Two upright plates join a saw's bow to its hinge arms. Design one that serves for both; 300 a year.

Coordinates are (y, z), z up from the hinge axis, in the plate's own plane.

- The bow's back plate leans 20°. Its rear face runs through (81, 87) and (194, 397).
- A box tube lies on that face. Its underside runs from (194, 397) to (269, 369), and its rear face goes up through (303, 463).
- The front arm fills y = 135 to 165, up to z = 130. The rear arm's front face is at y = 330. It backs the plate with the lugs over its full height, but it narrows upward, and its sloping side leaves the other plate between z = 211 and 308.
- A bundle of cables crosses near (238, 200).

A lift cylinder pushes up with 4.7 kN on lugs fixed to one plate at about z = 345, 115 out from its face. All neighbours are mild steel.

Six faces meet this plate at odd angles, which costs nothing when a laser cuts the outline. I use 15 mm S235, weld it along every neighbour, and let the bow be stress-relieved as a whole.

The front edge follows the leaning plate and steps round the tube, the rear edge stands against the rear arm (on the plate without lugs, only its lower part does), and a notch sits over the front arm. The plate thus ties both arms to the tube directly.

The offset cylinder sets the thickness. It bends the plate with 4,700 x 115 = 540 N m, about half going up from the lugs and half down. The weakest place is beside the cable hole, where 108 mm of plate is left: 270,000 / (108 x 15² / 6) = 67 N/mm². At 10 mm that would be 150 N/mm², in a plate that is loaded on every cut.

The hole is 100 mm, so the bundle can be threaded by hand. It leaves 42 mm of plate toward the rear arm.

The model, in OpenSCAD:

```openscad
// Hinge web, lying flat: the brief's y and z are x and y here, and z is the thickness.

$fn = 96;

LEAN = 20;
BLADE_W = 27;
TEETH_Z = 12;
BLADE_Z = TEETH_Z + BLADE_W / 2;
BOW_PLATE = 45;
BOW_PLATE_T = 10;
BOW_BACK = BOW_PLATE + BOW_PLATE_T;
BACKBONE_W = 80;
BACKBONE_H = 120;
BACKBONE_Z = 415;
HINGE_ARM_YS = [135, 330];
HINGE_ARM_T = 30;
WEB_T = 15;
WEB_Z = 85;
WEB_HOLE = [238, 200];
WEB_HOLE_D = 100;
FRONT_ARM_TOP = 130;
eps = 0.01;

// A spot of the leaning section, in the upright one.
function upright(y, z) = [
    y * cos(LEAN) + z * sin(LEAN),
    BLADE_Z - y * sin(LEAN) + z * cos(LEAN)
];

// Extrudes an outline in (x, y) from z0 to z1.
module pad(points, z0, z1) {
    translate([0, 0, z0])
        linear_extrude(z1 - z0)
            polygon(points);
}

low = WEB_Z;
front = HINGE_ARM_YS[0];
rear = HINGE_ARM_YS[1];
back = BOW_BACK + BACKBONE_W;
top = upright(back, BACKBONE_Z + BACKBONE_H - 20);

module web() {
    difference() {
        pad([
            upright(BOW_BACK, low),
            [front - 25, low],
            [front - 5, FRONT_ARM_TOP],
            [front + HINGE_ARM_T, FRONT_ARM_TOP],
            [front + HINGE_ARM_T, low],
            [rear, low],
            [rear, top[1]],
            top,
            upright(back, BACKBONE_Z),
            upright(BOW_BACK, BACKBONE_Z)
        ], 0, WEB_T);

        translate([WEB_HOLE[0], WEB_HOLE[1], -eps])
            cylinder(d = WEB_HOLE_D, h = WEB_T + 2 * eps);
    }
}

web();
```
